We need the top cover of a 57 g folding quadcopter. Measure in mm from the floor under the rotors' centre, nose at −y.

The lower hull meets it at z 25.2. Four hull posts, 3.5 thick with tops at z 28.8, stand at (±24.2, ±29.7) and take 1.4 screws, heads 2.7 × 1.15. On each swings an arm, open at 37° off square, folding 132° inward. Its root ends at z 28.2, radius 3.6, bumps to 4.2, heel to 5, and must stay free.

The flight board's top is at z 29.5. Its power switch at (0, 0.7) is 2.5 high and moves 0.15. Blue lamps shine up between y 10 and 20.

A separate nose piece fills the bow up to z 30.3. Behind y 30.1 the battery's hood, 27.2 wide, forms the tail. Folded propellers pass at z 37.

It must take 1.2 m falls. 200,000 a year.

ABS, injection moulded with walls about 1 mm thick: it gives the outside surface, the screw seats and the button in one shot.

The arched back peaks at z 35.2, which leaves 1.8 mm under the folded propellers. At each arm a boss has a socket that centres on the post and rests on its end. The screw's force goes into the post, and the arm below keeps 0.05 mm of air. The screw seats at z 29.7 in an ear that ends at 31.5, so its head is sunk by 0.65 mm.

A C-shaped slit, 0.7 mm wide, frees a 7.6 × 4.6 mm tab that bends on a 4 mm neck. Its plunger hangs 0.25 mm over the switch, so the closed shell doesn't press it; a full press moves the plunger 0.4 mm. With its root right behind the tab, 4.4 mm from the plunger and 1 mm thick, the button would fail: this stroke would take about 15 N and strain the neck by about 4%, where ABS bears about 1.5% in repeated use. So both ends of the slit run on toward the tail, 0.7 mm wide along the neck's sides, to y 8.0, where their corners are rounded: the stroke takes about 2.5 N, besides the switch's own force, and strains the neck by 1.2%, and 1.6 mm of roof is left ahead of the first window. Three triangular windows let the lamps show. Ribs end 0.05 mm above the board and keep it from lifting in a fall.

CAD program (build123d, mm):

```python
"""Upper shell."""

from functools import cache
from math import atan2, cos, degrees, hypot, radians, sin, tan
from build123d import *

WALL, THIN, STOUT = 1.0, 0.9, 1.1
DRAFT, RIB_DRAFT = 1.0, 0.7                # degrees
SEAM = 25.2
PIVOT_X, PIVOT_Y = 24.2, 29.7
ARM_ANGLE = 37.0
NOSE_Y, NOSE_R = -42.8, 60.0
NOSE_CORNER, SHOULDER, SHOULDER_END = (10.6, -41.8), (18.5, -33.3), (19.1, -13.7)
WAIST_X, WAIST_Y = 16.0, -9.7
HAUNCH = [(WAIST_X, 26.0), (18.8, 29.0), (18.8, 32.2), (11.0, 42.0)]
TAIL_Y, TAIL_R, TAIL_DRAFT = 39.3, 44.0, 3.0
RUMP_Y, RUMP_R, RUMP_SLOPE = 36.8, 30.0, 42.0          # the bevel round the tail, at the height of the ears
BACK = [(-45, 31.4), (-32, 33.7), (-18, 34.8), (0, 35.2), (16, 34.9), (30, 34.2), (43, 33.0)]
CREASE_X, FACET_SLOPE = 10.7, 14.0
SCOOP_X, SCOOP_R, SCOOP_LEAN = 15.5, 2.4, 10.0
NOSE_LIP = 30.3
BUTTON_Y, BUTTON_SIZE, BUTTON_CORNER, BUTTON_SLIT, BUTTON_NECK = 2.1, (9.0, 6.0), 2.2, 0.7, 4.0
TAB_SIZE = [size - 2 * BUTTON_SLIT for size in BUTTON_SIZE]
BUTTON_ROOT = 8.0                          # the slit's ends run on to here: a shorter neck would be overstrained
SYMBOL_R, SYMBOL_LINE, SYMBOL_DEPTH = 2.0, 0.45, 0.2
ARROW_Y, ARROW_PITCH, ARROW_LENGTH, ARROW_WIDTH, ARROW_CORNER = 11.1, 3.6, 3.0, 4.4, 0.3
SWITCH_Y = 0.7
SWITCH_HEIGHT = 2.5
PLUNGER_D, PLUNGER_GAP = 1.6, 0.25
FRAMES_Y = (-6.0, 4.0, 13.5)
EAR_R = 5.0
EAR_ROOT = 16.0
EAR_TOP = 31.5
EAR_BEVEL = 0.9
POCKET_X = 19.2
POST_D = 3.5
POST_TOP = 28.8
HINGE_PLAY = 0.1
ROOT_R = 3.6
STOP_ANGLE = 105.0
BUMP_HEIGHT = 0.6
CLEAR_D = 1.7
HEAD_ROOM_D = 3.1
PIVOT_SEAT = POST_TOP + THIN
ARM_HALF = 3.0
UPPER_EAR_FACE = SEAM + ARM_HALF + HINGE_PLAY / 2
RAMP_X, RAMP_ANGLE = 6.5, 30.0
HOOD_X, HOOD_Y, HOOD_CORNER, HOOD_GAP = 13.6, 30.1, (10.8, 31.8), 0.25
BOARD_THICK = 0.8
FLIGHT_Z, FLIGHT_X, FLIGHT_Y = 28.7, 13.5, (-29.0, 24.0)
FLIGHT_TOP = FLIGHT_Z + BOARD_THICK
FAR = 60.0
CUT, KEEP = Mode.SUBTRACT, Mode.INTERSECT


def slope(angle):
    return tan(radians(angle))


def polar(r, angle):
    return r * cos(radians(angle)), r * sin(radians(angle))


def sketch(points, plane=Plane.XY):
    """A closed outline on a plane, facing along the plane's normal."""
    area = sum(a[0] * b[1] - b[0] * a[1] for a, b in zip(points, points[1:] + points[:1]))
    return Face(Wire.make_polygon([plane.from_local_coords(p) for p in (points if area > 0 else points[::-1])]))


def level(z):
    return Plane.XY.offset(z)


def across(y):
    """The upright plane at y, with x and z as its axes; it faces the nose."""
    return Plane.XZ.offset(-y)


def box(x0, x1, y0, y1):
    x0, x1, y0, y1 = *sorted((x0, x1)), *sorted((y0, y1))
    return [(x0, y0), (x1, y0), (x1, y1), (x0, y1)]


def both_sides(half):
    return half + [(-x, y) for x, y in reversed(half)]


def inset(points, by):
    """A counter-clockwise outline with its edges moved inward, all alike or each by its own distance."""
    by = by if isinstance(by, list) else [by] * len(points)
    lines = []
    for (x0, y0), (x1, y1), d in zip(points, points[1:] + points[:1], by):
        length = hypot(x1 - x0, y1 - y0)
        nx, ny = (y0 - y1) / length, (x1 - x0) / length
        lines.append((nx, ny, nx * x0 + ny * y0 + d))
    return [((c * e - f * b) / (a * e - d * b), (a * f - d * c) / (a * e - d * b)) for (a, b, c), (d, e, f) in zip(lines[-1:] + lines, lines)]


def pad(points, start, end, taper=0.0, plane=Plane.XY):
    """An outline extruded from start to end along a plane's normal; it narrows toward end by taper."""
    base = plane.offset(start)
    with BuildPart() as p:
        extrude(sketch(points, base), end - start, dir=plane.z_dir)
        if taper:
            sides = p.faces().filter_by(lambda f: abs(f.normal_at().dot(plane.z_dir)) < 0.01)
            draft(sides, base, taper if end > start else -taper)
    return p.part


def turned(profile, at=(0, 0)):
    """A profile of radii and heights revolved about the upright axis through at."""
    with BuildPart() as p:
        revolve(sketch(profile, Plane.XZ), Axis.Z)
    return Pos(*at) * p.part


def pin(d, start, end, at=(0, 0), taper=0.0):
    """An upright round of diameter d at start, which narrows toward end by taper."""
    return turned([(0, start), (d / 2, start), (d / 2 - abs(end - start) * slope(taper), end), (0, end)], at)


def pair(shape):
    return [shape, shape.mirror(Plane.YZ)]


def hinge_place(side, end):
    x, y = polar(1, ARM_ANGLE)
    return Pos(side * PIVOT_X, end * PIVOT_Y) * Rot(0, 0, degrees(atan2(end * y, side * x)))


def at_hinges(shape):
    """A feature drawn at one fold hinge, patterned to all four."""
    rear = pair(hinge_place(1, 1) * shape)
    return rear + [s.mirror(Plane.XZ) for s in rear]


def on_line(a, b, x):
    return x, a[1] + (b[1] - a[1]) * (x - a[0]) / (b[0] - a[0])


PROW = on_line(SHOULDER, NOSE_CORNER, 6.0)
SHOULDER_ROOT = on_line(SHOULDER_END, (WAIST_X, WAIST_Y), 11.0)


@cache
def roof(depth):
    """All that lies under the arched back and its two facets."""
    with BuildPart() as p:
        for lean, mode in ((0, Mode.ADD), (FACET_SLOPE, KEEP), (-FACET_SLOPE, KEEP)):
            lift = CREASE_X * abs(slope(lean)) + FAR / 2 * slope(lean) - depth / cos(radians(lean))
            with BuildSketch(Plane.YZ.offset(-FAR / 2)):
                with BuildLine():
                    back = Spline([(y, z + lift) for y, z in BACK])
                    Polyline(back @ 1, (BACK[-1][0], lift), (BACK[0][0], lift), back @ 0)
                make_face()
            extrude(amount=FAR / cos(radians(lean)), dir=(1, 0, -slope(lean)), mode=mode)
    return p.part


@cache
def scoop(depth):
    """The hollow along the left side of the back, behind the shoulder."""
    r, centre = SCOOP_R + depth, Vector(SCOOP_X, EAR_TOP + SCOOP_R)
    top = centre + Vector(*polar(r, 180 + SCOOP_LEAN))
    shoulder = inset(both_sides([(SHOULDER_END[0] + 5, -FAR), on_line(SHOULDER_END, SHOULDER_ROOT, SHOULDER_END[0] + 5), SHOULDER_ROOT]), depth)
    with BuildPart() as p:
        with BuildSketch(across(FAR)):
            with BuildLine():
                hollow = RadiusArc(top, centre - Vector(0, r), -r)
                Polyline(hollow @ 1, (22, EAR_TOP - depth), (22, 38), (top.X - (38 - top.Y) * slope(SCOOP_LEAN), 38), top)
            make_face()
        extrude(amount=FAR - SHOULDER_END[1] + 10)
        add(pad(shoulder, SEAM, 40, DRAFT), mode=CUT)
    return p.part


@cache
def upper_skin(depth):
    """The hull above the seam, tail included."""
    plan = both_sides([PROW, SHOULDER, SHOULDER_END, (WAIST_X, WAIST_Y), *HAUNCH])
    top, rump_r = 37.0, RUMP_R - depth / cos(radians(RUMP_SLOPE)) + (EAR_TOP - SEAM) * slope(RUMP_SLOPE)
    with BuildPart() as rump:
        add(pad(box(-FAR, FAR, HAUNCH[0][1], FAR), SEAM, top))
        add(pin(2 * rump_r, SEAM, top, (0, RUMP_Y - RUMP_R), RUMP_SLOPE), mode=CUT)
    with BuildPart() as p:
        add(pad(inset(plan, depth), SEAM, top, DRAFT))
        add(pin(2 * (NOSE_R - depth), SEAM, top, (0, NOSE_Y + NOSE_R), DRAFT), mode=KEEP)
        add(pin(2 * (TAIL_R - depth), SEAM, top, (0, TAIL_Y - TAIL_R), TAIL_DRAFT), mode=KEEP)
        add(roof(depth), mode=KEEP)
        add([rump.part, *pair(scoop(depth * STOUT / WALL))], mode=CUT)
    return p.part


@cache
def ear(depth, start, end):
    """A round-ended ear from the seam to its bevelled outer face."""
    way, r, bevel = 1 if end > start else -1, EAR_R - depth * THIN, EAR_BEVEL - 0.45 * depth
    face = end - way * depth
    side = r - (abs(face - start) - bevel) * slope(DRAFT)
    flank = [(r, start), (side, face - way * bevel), (side - bevel, face)]
    with BuildPart() as p:
        extrude(sketch(both_sides(flank), Plane.YZ), -EAR_ROOT + depth)
        revolve(sketch([(0, start), *flank, (0, face)], Plane.YZ), Axis((0, 0, 0), (0, 0, -1)), 180)
    return p.part


def wall_line(v, x=POCKET_X):
    """The point of a lengthwise wall that lies v beside the hinge's centre line."""
    c, s = polar(1, ARM_ANGLE)
    return (x - PIVOT_X + v * s) / c, v


def arm_pocket(reach=EAR_R + 1):
    """The room between the ears in which an arm swings; the stub that it leaves is the stop."""
    return [wall_line(-reach), (reach, -reach), (reach, reach), polar(reach / sin(radians(STOP_ANGLE)), STOP_ANGLE), polar(ROOT_R, STOP_ANGLE), wall_line(ROOT_R - 0.1)]


def pocket_wall(start, end):
    inner, (u, v), (du, dv) = POCKET_X - STOUT - 0.1, wall_line(-1), polar(STOUT + 0.1, -ARM_ANGLE)
    return pad([wall_line(-EAR_R + 0.5), (u, v), (u - du, v - dv), wall_line(-EAR_R + 0.5, inner)], start, end, RIB_DRAFT)


def hood_plan(depth):
    return inset(both_sides([(HOOD_CORNER[0], HOOD_Y), (HOOD_X, HOOD_CORNER[1]), (HOOD_X, FAR)]), depth)


def bump_way():
    """The room in which the detent's bumps pass the upper stop."""
    return pin(2 * (ROOT_R + BUMP_HEIGHT + HINGE_PLAY), SEAM - 1, UPPER_EAR_FACE)


def battery_ramp():
    """Steers the battery's nose under the flight board."""
    front, rear, low = FLIGHT_Y[1] + 0.4, HOOD_Y - HOOD_GAP, FLIGHT_Z - 0.1
    side = [(front - 1, low), (front + 0.5, low), (rear + 1, low + (rear + 0.5 - front) * slope(RAMP_ANGLE)), (rear + 1, 40), (front - 1, 40)]
    return pad(box(RAMP_X - 0.65, RAMP_X + 0.65, front - 0.1, rear - 0.05), 36, low - 1, RIB_DRAFT) & pad(side, 0, FAR, plane=Plane.YZ)


def pivot_counterbore():
    return pin(HEAD_ROOM_D + 0.1, EAR_TOP + 1, PIVOT_SEAT, taper=DRAFT)


with BuildPart() as room:
    add(upper_skin(WALL))
    add(at_hinges(ear(STOUT, SEAM, EAR_TOP)))
with BuildPart() as symbol:
    with BuildSketch(level(EAR_TOP)):
        with Locations((0, BUTTON_Y)):
            Circle(SYMBOL_R)
            Circle(SYMBOL_R - SYMBOL_LINE, mode=CUT)
            Rectangle(4 * SYMBOL_LINE, SYMBOL_R + 0.3, align=(Align.CENTER, Align.MIN), mode=CUT)
            Rectangle(SYMBOL_LINE, SYMBOL_R, align=(Align.CENTER, Align.MIN))
    extrude(amount=6)
    add(roof(SYMBOL_DEPTH), mode=CUT)
with BuildPart() as inside:
    # the button's plunger over the power switch, and ribs that hold the flight board down
    add(pin(PLUNGER_D, 36, FLIGHT_TOP + SWITCH_HEIGHT + PLUNGER_GAP, (0, SWITCH_Y), DRAFT))
    for y in FRAMES_Y[1:]:
        add(pair(pad(box(FLIGHT_X - 2, FLIGHT_X + 0.5, y - 0.65, y + 0.65), 36, FLIGHT_TOP + 0.05, RIB_DRAFT)))
    add(pair(battery_ramp()))
    add(upper_skin(WALL / 2), mode=KEEP)
with BuildPart() as p:
    add(upper_skin(0))
    add(at_hinges(ear(0, SEAM, EAR_TOP)))
    add(room.part, mode=CUT)
    add(at_hinges(pocket_wall(EAR_TOP - WALL / 2, SEAM)))
    add(at_hinges(pad(arm_pocket(), SEAM - 1, UPPER_EAR_FACE)), mode=CUT)
    add(at_hinges(bump_way()), mode=CUT)
    add(pad(box(-FAR, FAR, -FAR, SHOULDER[1]), SEAM - 1, NOSE_LIP) & pad(box(-POCKET_X, POCKET_X, -FAR, 0), 0, FAR), mode=CUT)
    add(pad(hood_plan(-HOOD_GAP), SEAM, 40), mode=CUT)
    # screw bosses with a socket for each post
    add(at_hinges(pin(POST_D + 2 * STOUT + 0.2, EAR_TOP - WALL / 2, UPPER_EAR_FACE, taper=DRAFT)))
    add(at_hinges(pivot_counterbore()), mode=CUT)
    add(at_hinges(turned([(0, SEAM), (POST_D / 2 + 0.3, SEAM), (POST_D / 2 + 0.3, POST_TOP - 0.65), (POST_D / 2 + 0.05, POST_TOP - 0.3), (POST_D / 2 + 0.05, POST_TOP),
                          (CLEAR_D / 2, POST_TOP), (CLEAR_D / 2, EAR_TOP), (0, EAR_TOP)])), mode=CUT)
    add(inside.part)
    # the slit that frees the power button's tab, and the three lamp windows
    with BuildSketch(level(EAR_TOP + 2)) as openings:
        with Locations([(0, ARROW_Y + k * ARROW_PITCH) for k in range(3)]):
            Polygon((-ARROW_WIDTH / 2, -ARROW_LENGTH / 2), (ARROW_WIDTH / 2, -ARROW_LENGTH / 2), (0, ARROW_LENGTH / 2), align=None)
        fillet(openings.vertices(), ARROW_CORNER)
        with Locations((0, BUTTON_Y)):
            RectangleRounded(*BUTTON_SIZE, BUTTON_CORNER)
            Rectangle(BUTTON_NECK + 2 * BUTTON_SLIT, BUTTON_ROOT - BUTTON_Y, align=(Align.CENTER, Align.MIN))
            RectangleRounded(*TAB_SIZE, BUTTON_CORNER - BUTTON_SLIT, mode=CUT)
            Rectangle(BUTTON_NECK, BUTTON_ROOT - BUTTON_Y + 0.1, align=(Align.CENTER, Align.MIN), mode=CUT)
        fillet(openings.vertices().filter_by(lambda v: abs(v.Y - BUTTON_ROOT) < 0.01), BUTTON_SLIT / 2 - 0.05)
    extrude(amount=4, mode=CUT)
    add(symbol.part, mode=CUT)

result = p.part
```
